The chest is the largest thing a child sees and handles on this bolt-together toy robot. It should be soft, blunt at the front, and coloured without paint.

Measured from the robot's centreline at shoulder height, on the chest's front:
- Two screws, 16 mm to each side and 32 mm down, point straight back and hold a flat plate behind the chest.
- Two more, 37.1 mm to each side at shoulder height, hold rigid brackets. There the surface lies 5.2 mm further back and slopes back by 30°, and the screws stand square to it.
- Shanks are 8.9 mm, and 9.1 mm over their two locking lands; heads are 15.6 mm across. The lands press sideways in the nut's thread with about 40 N. The clamp is set by hand, with screwdriver and spanner.
- The eyes swing past above, so stay below 20 mm up. The arm screws limit the width to 55 mm each side.

We make 100,000 a year and want a mould without slides.

LDPE gives the soft feel, coloured in the resin. The plate is 2.9 mm thick, 65 mm high and 94 mm wide at the top, narrowing downward; its top edge is 17.5 mm up, under the eyes.

It is moulded in its final shape: flat for 23 mm to each side, then a bend of 19 mm radius through 30°, then straight wings that lie flat on the brackets. The screws therefore need not force it into a curve. The two mould plates part along the bowed back.

All openings are drawn straight through, so no slides are needed. The shoulder openings are slots 9.6 mm wide and 14.6 mm long, which the slanted shanks pass. There is one more hole in the middle.

The front is sunk 0.4 mm inside a 2 mm border, with rings left standing round the openings. The heads bear on these rings, outside a 13.4 mm bore. The front edge is rounded to 0.8 mm.

The model, in FreeCAD:

```python
"""Chest. Origin in the middle upper hole, face toward +z."""

import math

import FreeCAD as App
import Part
from FreeCAD import Vector

PITCH = 32
HOLE_D = 9.6
STRIP_EDGE_R = 0.8
CHEST_T = 2.9
CHEST_TOP, CHEST_BOTTOM = 17.5, -47.5
CHEST_HALF_TOP, CHEST_HALF_MID, CHEST_HALF_BOTTOM = 47.2, 43.2, 34.2
CHEST_TOP_R, CHEST_BOTTOM_R = 3.5, 10
CHEST_FLAT, CHEST_BOW_R, WING_ANGLE = 23, 19, 30  # moulded with the bow that it has on the figure
CHEST_BORDER, CHEST_FIELD_DEPTH = 2, 0.4
CHEST_RING_D, CHEST_RING_BORE = 19.4, 13.4
CHEST_SLOT_TRAVEL = 5


def flipped(points):
    """The points on the other side of the YZ plane, in reverse order."""
    return [Vector(-p.x, p.y, p.z) for p in reversed(points)]


def behind_chest(depth, reach=80):
    """All that lies deeper than depth under the chest's bowed face, which is at z = 0 in the middle."""
    radius = CHEST_BOW_R - depth
    bow = []
    for angle in (0, WING_ANGLE / 2, WING_ANGLE):
        a = math.radians(angle)
        bow.append(Vector(CHEST_FLAT + radius * math.sin(a), -reach, radius * math.cos(a) - CHEST_BOW_R))
    a = math.radians(WING_ANGLE)
    wing = bow[2] + Vector(reach * math.cos(a), 0, -reach * math.sin(a))
    left_bow = flipped(bow)
    room = Part.Wire([
        Part.LineSegment(left_bow[2], bow[0]).toShape(),
        Part.Arc(*bow).toShape(),
        *Part.makePolygon([
            bow[2],
            wing,
            Vector(wing.x, -reach, -reach),
            Vector(-wing.x, -reach, -reach),
            Vector(-wing.x, -reach, wing.z),
            left_bow[0],
        ]).Edges,
        Part.Arc(*left_bow).toShape(),
    ])
    return Part.Face(room).extrude(Vector(0, 2 * reach, 0))


def outline(inset=0):
    """The chest's outline, drawn in by inset, as a block from -PITCH to PITCH."""
    side = Part.Arc(
        Vector(CHEST_HALF_TOP, CHEST_TOP, 0),
        Vector(CHEST_HALF_MID, -PITCH / 2, 0),
        Vector(CHEST_HALF_BOTTOM, CHEST_BOTTOM, 0),
    ).toShape().Curve
    center, radius = side.Center, side.Radius

    def corner(y, r, up):
        """Three points of a corner's arc, from the straight edge to the side, and its direction there."""
        mid_y = y - up * r
        mid = Vector(center.x + math.sqrt((radius - r) ** 2 - (mid_y - center.y) ** 2), mid_y, 0)
        straight = Vector(0, up, 0)
        outward = (mid - center).normalize()
        between = (straight + outward).normalize()
        return [mid + d * (r - inset) for d in (straight, between, outward)], outward

    top, top_dir = corner(CHEST_TOP, CHEST_TOP_R, 1)
    bottom, bottom_dir = corner(CHEST_BOTTOM, CHEST_BOTTOM_R, -1)
    side_mid = center + (top_dir + bottom_dir).normalize() * (radius - inset)
    right = [top, [top[2], side_mid, bottom[2]], bottom[::-1]]
    left = [flipped(points) for points in reversed(right)]
    wire = Part.Wire(
        [Part.Arc(*points).toShape() for points in right]
        + [Part.LineSegment(right[-1][2], left[0][0]).toShape()]
        + [Part.Arc(*points).toShape() for points in left]
        + [Part.LineSegment(left[-1][2], right[0][0]).toShape()]
    )
    block = Part.Face(wire).extrude(Vector(0, 0, 2 * PITCH))
    block.translate(Vector(0, 0, -PITCH))
    return block


lower_holes = [(side * PITCH / 2, -PITCH) for side in (-1, 1)]
slots = [(side * (PITCH + CHEST_SLOT_TRAVEL / 2), 0) for side in (-1, 1)]


def openings(diameter):
    """Round and slotted bars of one diameter, through all the chest's holes."""
    r = diameter / 2
    half = CHEST_SLOT_TRAVEL / 2
    bars = [Part.makeCylinder(r, 2 * PITCH, Vector(x, y, -PITCH)) for x, y in [(0, 0), *lower_holes]]
    for x, y in slots:
        right = [Vector(x + half, y + r, -PITCH), Vector(x + half + r, y, -PITCH), Vector(x + half, y - r, -PITCH)]
        left = [Vector(x - half, y - r, -PITCH), Vector(x - half - r, y, -PITCH), Vector(x - half, y + r, -PITCH)]
        slot = Part.Wire([
            Part.Arc(*right).toShape(),
            Part.LineSegment(right[2], left[0]).toShape(),
            Part.Arc(*left).toShape(),
            Part.LineSegment(left[2], right[0]).toShape(),
        ])
        bars.append(Part.Face(slot).extrude(Vector(0, 0, 2 * PITCH)))
    return bars


face, field_floor, back = (behind_chest(depth) for depth in (0, CHEST_FIELD_DEPTH, CHEST_T))

field = outline(CHEST_BORDER).cut(openings(CHEST_RING_D)).multiFuse(openings(CHEST_RING_BORE))
field = field.cut(field_floor)

chest = outline().common(face)
# the front's rim, without the straight seams between flat, bows and wings
rim = [e for e in chest.Edges if e.BoundBox.ZMin > -PITCH + 1 and e.BoundBox.XLength > 0.01]
chest = chest.makeFillet(STRIP_EDGE_R, rim)
chest = chest.cut(back)
chest = chest.cut(field)
chest = chest.cut(openings(HOLE_D))

result = chest.removeSplitter()
Part.show(result)
```
